The whole thermometer hangs on this piece: it joins the head to the probe tube and clamps both to a barbecue's lid. Zero height is the lid's outer surface; the probe points down.

- Lid: 0.8 to 3 mm thick, hole 8.5 to 10 mm. From inside, a stock washer 1.6 mm thick and a wing nut, tightened to 2.5 N m.
- Case: 0.8 mm stainless floor, top face at 2.1 mm, flat to radius 6.8, hole 8.1 mm.
- Probe: stainless tube, 5 mm outside, running right through, its top at 4.5 mm and level with this piece. Permanent, tight joints to tube and case.
- The probe's tip, at -40.5 mm, takes 50 N sideways.
- Smoke below, up to 427 °C at the tip; about 250 °C at the lid.
- Quantity: 100,000 a year.

Stainless 304 welds to both the tube and the case. It is turned, threaded, drilled and parted from bar in one set-up.

M8 is the largest common thread that passes an 8.5 mm hole. It ends at -11.5 mm with a 0.8 mm chamfer. Under a 3 mm lid and the washer, 11.5 - 0.8 - 4.6 = 6.1 mm of full thread is left for the nut.

The bore is 5.05 mm, a slip fit on the tube, which leaves 0.7 mm of wall at the thread's root. The nut pulls 2.5 / (0.2 × 0.008) = 1,560 N, and over 12.8 mm² that is 122 MPa.

On the thinnest lid a knock on the tip adds 50 × 38 / 16.7 = 114 MPa of bending at the nut. The sum, 236 MPa, is over the yield of annealed 304, which is about 205 MPa cold and 135 MPa at 250 °C. So the bar must be ordered cold-drawn, with a yield of at least 350 MPa, and the sum still needs a test.

A collar 13 mm across and 2.4 mm high spreads the pull on the case's floor and ends level with the tube. Its edge is welded to the case, and the tube is welded at the top, away from where a knock bends it.

CAD program (CadQuery, mm):

```python
"""Bushing."""

import cadquery as cq

CASE_T = 0.8  # thickness of the case's floor
WELL_Z = 1.3  # underside of the case's floor, above the lid's outer surface
WELL_TOP = WELL_Z + CASE_T
STEM_D = 5
THREAD = 8
THREAD_Z = -11.5
THREAD_CHAMFER = 0.8
COLLAR_D, COLLAR_H = 13, 2.4  # lies inside the case, and is welded round its edge, clear of the thread
BORE, CHAMFER = STEM_D + 0.05, 0.3  # the stem runs right through, and is welded at the top
BUSHING_TOP = WELL_TOP + COLLAR_H
BUSHING_OUTLINE = [(THREAD / 2 - THREAD_CHAMFER, THREAD_Z), (THREAD / 2, THREAD_Z + THREAD_CHAMFER), (THREAD / 2, WELL_TOP),
                   (COLLAR_D / 2, WELL_TOP)]

bushing = (
    cq.Workplane("XZ")
    .polyline([(0, THREAD_Z), *BUSHING_OUTLINE, (COLLAR_D / 2, BUSHING_TOP), (0, BUSHING_TOP)])
    .close()
    .revolve(360, (0, 0, 0), (0, 1, 0))
    .faces("<Z")
    .workplane()
    .cskHole(BORE, BORE + 2 * CHAMFER, 90)
)

result = bushing
```
